Between a drone camera's metal case and its plastic window frame there is a joint that rain mustn't cross. Please design the seal.

Both parts measure 92 by 48 outside, with corner radii of 5. The case ends in a rim only 1.2 wide along its straight sides. The frame is flat there, but has stiffening ribs that enter the case and start 2 in from the outline. Four corner posts bottom on the case's back and fix the gap between rim and frame at 1.0, give or take the frame's slight bow. The seal should stay on the frame when the camera is opened.

There is no pressure, just rain and rotor wash. We build 100 cameras a year.

The gap is fixed at 1.0 by the posts, so the seal's thickness decides the squeeze. Closed-cell foam of 1.5 is compressed by a third. If the frame bows by 0.1, a quarter still remains. Solid rubber of that thickness would push the plastic frame outward between its posts.

The seal follows the outline, 92 by 48 with corners of 5, as a closed band, 2 wide along its sides. That covers the 1.2 rim with some to spare and ends where the frame's ribs begin.

It is laser-cut in one piece from self-adhesive sheet, so there is no butt joint to leak, and the adhesive side holds it on the frame.

The part in CadQuery (millimetres):

```python
"""Camera gasket."""

import cadquery as cq

CAMERA_W = 92
CAMERA_H = 48
CAMERA_R = 5
GASKET_T = 1.5
GASKET_W = 2


def pad(width, length, r, z0, z1):
    """A rectangle with round corners, from z0 to z1."""
    return (
        cq.Workplane("XY", origin=(0, 0, z0))
        .rect(width, length)
        .extrude(z1 - z0)
        .edges("|Z")
        .fillet(r)
    )


def make_camera_gasket():
    outer = pad(CAMERA_W, CAMERA_H, CAMERA_R, 0, GASKET_T)
    inner = pad(CAMERA_W - 2 * GASKET_W, CAMERA_H - 2 * GASKET_W, CAMERA_R, 0, GASKET_T)
    return outer.cut(inner)


result = make_camera_gasket()
```
